A rail car's frame has two side beams, 120 mm high, whose inner faces stand 530 mm either side of the car's middle. This member ties them together at their full height and carries equipment. Measured from its own middle, a sensor bracket is held on the front face by M6 screws at x = 305 and 405, z = ±25, and a distribution box by M6 screws at x = -30 and 240, z = 20. Two cable trays lie against the underside, with M6 screws at x = -206 and 434. The drive's torque arm pulls on lugs welded to the front face near x = -260, with up to 1.05 kN. Each wheel carries up to 9.1 kN, 50 mm outside its side beam's middle. The inside can't be reached once the frame is welded. Indoor, dusty plant; 25 a year.

The beam needs depth to match the side beams, and threads in a place where no spanner reaches. I take S235 hollow section 120 x 60 x 4, sawn square to 1,060 mm, so it fits between the side beams and is welded all round, flush above and below. The torque arm's 1.05 kN, 270 mm from one end, bends it sideways with about 210 N m. On roughly 27,000 mm³ that is 8 MPa. A wheel's 9.1 kN, 50 mm out, adds 455 N m upright, or 11 MPa. So the height of the joint sets the size, not stress.

A 4 mm wall holds only four turns of an M6 thread. The eight screw points are therefore 9 mm holes for blind rivet nuts, six in front and two below. Each is countersunk to 11 mm, so the nut's head sits flush and trays and bracket lie flat. They are drilled in a jig before welding.

The model, in build123d:

```python
"""Front cross beam."""

from build123d import *

SIDES = (-1, 1)
RIVET_HOLE = 9
RIVET_HEAD = 11
BEAM_W, BEAM_H, BEAM_WALL = 60, 120, 4
BRACKET_X = 530
SENSOR_X = 355
SENSOR_SCREWS = [(x * 50, z * 25) for z in SIDES for x in SIDES]
BOX_X = 105
BOX_L = 250
BOX_SCREW_X = BOX_L / 2 + 10
TRAY_X = (-170, 470)
TRAY_W = 44
TRAY_SCREW_X = -TRAY_W / 2 - 14


def hollow_section(w, h, wall):
    """Cold-formed hollow section, EN 10219."""
    with BuildSketch() as section:
        RectangleRounded(w, h, 2 * wall)
        RectangleRounded(w - 2 * wall, h - 2 * wall, wall, mode=Mode.SUBTRACT)
    return section.sketch


def half_section(points):
    """Half the section of a round piece, from (radius, z) points, to revolve about z."""
    with BuildSketch(Plane.XZ) as section:
        Polygon(*points, align=None)
    return section.sketch


def rivet_hole(wall):
    """The countersunk hole of a rivet nut, down from z = 0."""
    r, head = RIVET_HOLE / 2, RIVET_HEAD / 2
    with BuildPart() as hole:
        revolve(half_section([(0, 0), (0, -wall), (r, -wall), (r, r - head), (head, 0)]), Axis.Z)
    return hole.part


def facing(origin, way, across=None):
    """A place whose z points along way."""
    return Location(Plane(origin, x_dir=across or ((0, 1, 0) if way[0] else (1, 0, 0)), z_dir=way))


TRAY_SCREWS = [x + TRAY_SCREW_X for x in TRAY_X]
FRONT_FACE_SCREWS = [(SENSOR_X + x, z) for x, z in SENSOR_SCREWS] + [(BOX_X + s * BOX_SCREW_X, 20) for s in SIDES]


def make_rear_cross_beam():
    with BuildPart() as beam:
        extrude(Plane.YZ * hollow_section(BEAM_W, BEAM_H, BEAM_WALL), BRACKET_X, both=True)
        with Locations([facing((x, 0, -BEAM_H / 2), (0, 0, -1)) for x in TRAY_SCREWS]):
            add(rivet_hole(BEAM_WALL), mode=Mode.SUBTRACT)
    return beam.part


with BuildPart() as beam:
    add(make_rear_cross_beam())
    with Locations([facing((x, -BEAM_W / 2, z), (0, -1, 0)) for x, z in FRONT_FACE_SCREWS]):
        add(rivet_hole(BEAM_WALL), mode=Mode.SUBTRACT)

result = beam.part
```
